- Covers the right-hand loudspeaker in the side of a gym robot's tower and carries stretched cloth, 0.5 mm thick, whose edge is turned in underneath.
- Coordinates in mm: height up the tower, then depth behind the screen's glass.
- It sits in a flat-bottomed recess with corners (100, 13), (442, 13), (530, 107) and (236, 131), rounded 16, 25, 9 and 50.
- The tower's side stands 18 mm above the recess floor at the front edge and just under 7 mm at the rear. The covered part may stand up to 3 mm proud.
- Sound comes through a 54 mm round hole at (285, 72).
- The floor has 4.5 mm holes at (178, 46), (395, 42) and (455, 88), reached from inside the tower with 3.5 mm screws.
- Knees and bags knock against it. 500 a year.

Cloth looks good only over a smooth, slightly rounded form, so this is a shallow pillow with bevelled edges. Its height falls from about 17 mm at the front to between 8.5 and 10.3 mm at the rear, a slope of 5°. The tower's side falls faster, by 6 to 7°, so with its cloth the cover stands up to 2.6 mm proud near its upper rear corner, where 3 mm is allowed. A slope of 4° would leave it 4.3 mm proud there, 1.3 mm too much.

I mould it in PC-ABS, which takes knocks, with a wall of about 2.5 mm. The outline is drawn in from the recess to leave room for the cloth.

The rim ends 2 mm above the recess floor. Three bosses reach the floor instead, so the turned-in hem isn't crushed and the cover sits on defined points. Each boss has a tapered pilot hole for a 3.5 mm screw from behind, and no fastener shows.

Seven slots, 56 x 6 mm at 9 mm pitch, lie over the speaker. Together they open about 2,300 mm², as much as the 54 mm hole behind them, and the 3 mm bars between them support the cloth.

The part in CadQuery (millimetres):

```python
"""Speaker cover right.

x points outward from the tower's middle, with the recess floor at 238.5; y runs up the tower, z back from the front of the glass.
"""

import math
import cadquery as cq

WALL = 3  # from the cloth's outside to the cover's inside
RECESS_X = 238.5
PAD_POCKET = ((100, 13, 16), (442, 13, 25), (530, 107, 9), (236, 131, 50))
PAD_FACE = (257.8, 5)  # x at the front of the glass, tilt in degrees
PAD_SCREWS = ((178, 46), (395, 42), (455, 88))
SPEAKER_AT = (285, 72)
CLOTH_T = 0.5
GRILLE = (7, 9, 56, 6)  # count, pitch, length, width of the slots under the cloth
PILOT = (2.9, 2.5)  # cored hole for a 3.5 mm screw, at its mouth and 20 mm in


def outline(plane, corners, inset=0):
    """A wire on a plane through convex corners (x, y, radius), counter-clockwise, drawn in by inset all round."""
    points = [cq.Vector(x, y) for x, y, _ in corners]
    arcs = []
    for k, corner in enumerate(corners):
        a = (points[k] - points[k - 1]).normalized()
        b = (points[(k + 1) % len(points)] - points[k]).normalized()
        turn = math.atan2(a.cross(b).z, a.dot(b))
        left = cq.Vector(-a.y - b.y, a.x + b.x).normalized()
        point = points[k] + left * (inset / math.cos(turn / 2))
        radius = max(corner[2] - inset, 0.5)
        run = radius * math.tan(turn / 2)
        crest = point + left * (radius / math.cos(turn / 2) - radius)
        arcs.append((point - a * run, crest, point + b * run))
    wire = cq.Workplane(plane).moveTo(arcs[-1][2].x, arcs[-1][2].y)
    for start, crest, end in arcs:
        wire = wire.lineTo(start.x, start.y).threePointArc((crest.x, crest.y), (end.x, end.y))
    return wire.close().val()


def taper(place, d0, d1, length):
    """A cone from a place outward along x: a boss or a well with its draft."""
    cone = cq.Solid.makeCone(d0 / 2, d1 / 2, length, cq.Vector(*place), cq.Vector(1, 0, 0))
    return cq.Workplane(obj=cone)


def pad_body(sunk):
    """The pillow over the speaker: a slotted cover with cloth drawn over it."""
    tilt = math.radians(PAD_FACE[1])

    def face(drop):
        return cq.Plane((PAD_FACE[0] - drop, 0, 0), (0, 1, 0), (math.cos(tilt), 0, math.sin(tilt)))

    floor = cq.Plane((RECESS_X, 0, 0), (0, 1, 0), (1, 0, 0))
    layers = [
        outline(floor, PAD_POCKET, 2.6 + sunk),
        outline(face(4.5 + 0.6 * sunk), PAD_POCKET, 3.4 + sunk),
        outline(face(sunk), PAD_POCKET, 11 + 0.3 * sunk),
    ]
    return cq.Workplane(obj=cq.Solid.makeLoft(layers, True))


def make_speaker_cover_right():
    cover = pad_body(CLOTH_T).cut(pad_body(WALL))
    # the rim stands 2 mm clear of the recess floor
    cover = cover.cut(
        cq.Workplane("YZ", origin=(RECESS_X + 2, 0, 0)).rect(2000, 2000).extrude(-10)
    )
    for y, z in PAD_SCREWS:
        place = (RECESS_X, y, z)
        cover = cover.union(taper(place, 7, 7.4, 20).intersect(pad_body(1.5)))
        cover = cover.cut(taper(place, *PILOT, 20).intersect(pad_body(2.7)))
    slots = (
        cq.Workplane("YZ", origin=(RECESS_X, 0, 0))
        .center(*SPEAKER_AT)
        .rarray(GRILLE[1], 1, GRILLE[0], 1)
        .slot2D(*GRILLE[2:], 90)
        .extrude(25)
    )
    return cover.cut(slots)


result = make_speaker_cover_right()
```
